A service robot raises its upper body with an upright lead screw. The screw's shoulder rests on a belt pulley, and this part passes the load from the pulley down to the screw's ball bearings.

Heights are from the upper face of the top bearing.
- Screw journal: 12 mm.
- Bearing inner ring: 18.4 mm outside. The outer ring begins at 19 mm and must not be touched.
- Pulley hub: 22 mm outside, its lower face at 29 mm.
- The bearing housing surrounds the first 4 mm with a 27 mm opening.
- Load: 1,750 N downward at the motor's limit, plus the preload of an M10 nut that clamps the stack from below.
- It turns with the screw, indoors.
- 150 a year.

The load path is a straight push from hub to inner ring, so a plain tube 29 mm long does the job. The 12.2 mm bore slides over the journal. The outside is 17 mm: it stays on the inner ring, 1 mm clear of the outer one all round, and 5 mm clear of the housing.

The outer edges are broken by 0.3 mm, which leaves an end face of 94 mm². At 1,750 N that is 19 MPa. Aluminium 6061-T6 takes this easily and leaves plenty for the nut's preload, so steel would only add turning time.

It is turned, drilled and parted off from bar. Both ends must be square, since they align the pulley with the bearing.

CAD program (build123d, mm):

```python
"""Lift spacer."""

from math import cos, radians, sin, tan
from build123d import *

PULLEY_W = 14
PULLEY_HUB = 8
FLOOR_Z = 45
LIFT_MOTOR_Z = 130
LIFT_PULLEY_OUT = 21
LIFT_BELT_Z = LIFT_MOTOR_Z - LIFT_PULLEY_OUT


def outline(corners):
    """The face inside a list of corners. Radii that would run into each other shrink to fit."""
    spots, count = [Vector(c[0], c[1]) for c in corners], len(corners)
    legs = [(spots[k - 1] - spots[k], spots[(k + 1) % count] - spots[k]) for k in range(count)]
    halves = [radians(a.get_angle(b)) / 2 for a, b in legs]
    cuts = [c[2] / tan(half) if len(c) > 2 else 0 for c, half in zip(corners, halves)]
    runs = []
    for k, (at, (a, b), half, cut) in enumerate(zip(spots, legs, halves, cuts)):
        if cut:
            cut *= min(1, 0.98 * a.length / (cut + cuts[k - 1]), 0.98 * b.length / (cut + cuts[(k + 1) % count]))
            a, b = a.normalized(), b.normalized()
        runs.append([at + a * cut, at + (a + b).normalized() * cut * (1 - sin(half)) / cos(half), at + b * cut] if cut else [at])
    edges = []
    for run, following in zip(runs, runs[1:] + runs[:1]):
        edges += [Edge.make_three_point_arc(*run)] if len(run) > 1 else []
        edges.append(Edge.make_line(run[-1], following[0]))
    face = Face(Wire(edges))
    return face if face.normal_at().Z > 0 else -face


def turned(profile, at=Location(), mode=Mode.ADD):
    """Revolves a profile of (radius, z) corners."""
    add(at * Solid.revolve(Plane.XZ * outline(profile), 360, Axis.Z), mode=mode)


def sleeve(bore, outside, length, edge=0.3):
    """Profile of a tube with broken outer edges."""
    return [(bore / 2, 0), (outside / 2 - edge, 0), (outside / 2, edge), (outside / 2, length - edge), (outside / 2 - edge, length), (bore / 2, length)]


with BuildPart() as p:
    turned(sleeve(12.2, 17, LIFT_BELT_Z - PULLEY_W / 2 - PULLEY_HUB - FLOOR_Z - 20))

result = p.part
```
